- Holds the front of a plastic pipe, the robot's ball barrel, above the base plate, and carries a small circuit board ahead of it.
- Datum: the plate's top and the part's middle plane, which stands across the robot.
- Pipe: 60 mm outside, rising 20° toward the front. Its axis crosses the middle plane 88.5 mm up. One M3 screw enters from inside the pipe, square to its axis, through the lowest line, 1 mm behind the middle plane.
- Plate: two 4.5 mm holes, 14 mm either side of centre, reached from below.
- Board: four M3 studs, 8 mm long, enter the front at 12 mm either side of centre, 17.5 and 37.5 mm up.
- Room: motor cans begin 7.75 mm behind the middle plane. To the sides, 46 mm is free each way.
- Load: pipe and ball, 0.3 kg, with braking at up to 0.64 g.
- One a year.

Three neighbours meet in one block, and the load is only a few newtons, so the part is shaped by its faces and threads. Acetal bar is sawn and milled; it is light, takes M3 and M4 threads, and one piece needs no tooling.

The block is 72 mm wide, 12 mm thick and 64.5 mm high. The thickness puts its back 6 mm behind the middle plane, which leaves 1.75 mm to the motors and still gives the 8 mm studs full thread.

The top is milled to the pipe's 60 mm at the same 20° slope. At the middle plane it cups the pipe over a width of about 39 mm, so the pipe cannot roll sideways and one M3 screw is enough. That screw's thread is 9 mm deep, square to the pipe. Two M4 threads, 11 mm deep, take the screws from the plate and end below the lower stud holes.

The model, in build123d:

```python
"""Front saddle."""

from build123d import *

X, Y, Z = Vector(1, 0, 0), Vector(0, 1, 0), Vector(0, 0, 1)
RIGHT, LEFT = 1, -1
SIDES = (RIGHT, LEFT)
UP, DOWN = (Align.CENTER, Align.CENTER, Align.MIN), (Align.CENTER, Align.CENTER, Align.MAX)
PITCH = {2: 0.4, 3: 0.5, 4: 0.7, 5: 0.8, 6: 1}
WALL, THICK_WALL = 2, 3  # of the light and the heavy sections and sheets
DEPTH = 294
GROUND = 10.5
RAIL_Z = GROUND + WALL
BASE_Z = RAIL_Z + WALL
FLOOR_Z = BASE_Z + THICK_WALL  # top of the base plate
MUZZLE = Vector(0, 42, 111.5)
BARREL_TILT = 20
BARREL_D = 60
BARREL_L = 100
BARREL = Plane(origin=MUZZLE, x_dir=Vector(0, 1, 0).rotate(Axis.X, -BARREL_TILT), z_dir=Z.rotate(Axis.X, -BARREL_TILT))  # x runs back along the bore
SADDLE_T = 12
SADDLE_FOOT = 14
SADDLES = {"front": (57, 72, 82, 28), "rear": (109, 45, 64, 83.5)}  # y, width, top, and the barrel screw's distance from the muzzle
POST = 10
POST_Y = (185, DEPTH - 11)
COVER_T = 1.5
COVER_TOP = 212
POST_TOP = COVER_TOP - COVER_T
DECK_Z = 122
DECK_Y, DECK_END = POST_Y[0] + POST / 2, POST_Y[1] - POST / 2
DRIVER_BRACKET_Y = 218
BOARD_T = 1.6
BOARD_INSET = 4
STANDOFF = 10
TALL_STANDOFF = 20
BOARDS = {
    "Sensor board": ((71, 46), Plane(origin=(0, SADDLES["front"][0] - SADDLE_T / 2 - STANDOFF - BOARD_T, 54), x_dir=-X, z_dir=Y)),
    "Driver board": ((80, 52), Plane(origin=(65, DRIVER_BRACKET_Y - STANDOFF, 158), x_dir=X, z_dir=-Y)),
    "Controller board": ((98, 70), Plane(origin=(-3, 217, POST_TOP - TALL_STANDOFF), x_dir=X, z_dir=-Z)),  # its parts hang down
    "Regulator board": ((100, 74), Plane(origin=(-55, (DECK_Y + DECK_END) / 2, DECK_Z + WALL + STANDOFF))),
}
SENSOR_BOARD_HOLES = [(x, y) for x in (-12, 12) for y in (-19, 1)]
SADDLE_AT = {end: Vector(0, size[0], FLOOR_Z) for end, size in SADDLES.items()}


def facing(point, way, along=None):
    return Plane(origin=point, z_dir=way, x_dir=along).location


def corners(width, height):
    return [(u * width / 2, v * height / 2) for u in (-1, 1) for v in (-1, 1)]


def board_holes(name):
    width, height = BOARDS[name][0]
    return SENSOR_BOARD_HOLES if name == "Sensor board" else corners(width - 2 * BOARD_INSET, height - 2 * BOARD_INSET)


def on_board(name, height):
    return [BOARDS[name][1].from_local_coords((u, v, height)) for u, v in board_holes(name)]


def bore(diameter, depth, points, way):
    """Holes that enter at these points, against the given way."""
    with Locations(*[facing(p, way) for p in points]):
        Cylinder(diameter / 2, depth, align=DOWN, mode=Mode.SUBTRACT)


def blind_threads(d, depth, points, way):
    """Tapped holes, drilled three pitches deeper than the thread."""
    bore(d, depth, points, way)
    bore(d - PITCH[d], depth + 3 * PITCH[d], points, way)


end = "front"

_, width, top, screw = SADDLES[end]
at = SADDLE_AT[end]
with BuildPart() as block:
    Box(width, SADDLE_T, top - FLOOR_Z, align=UP)
    with Locations(facing(MUZZLE - at, BARREL.x_dir)):
        Cylinder(BARREL_D / 2, 2 * BARREL_L, mode=Mode.SUBTRACT)
    blind_threads(3, 9.5, [BARREL.from_local_coords((screw, 0, 0.5 - BARREL_D / 2)) - at], BARREL.z_dir)
    blind_threads(4, 11, [X * s * SADDLE_FOOT for s in SIDES], -Z)
    if end == "front":
        bore(3, SADDLE_T, [p - at for p in on_board("Sensor board", BOARD_T + STANDOFF)], -Y)

result = block.part
```
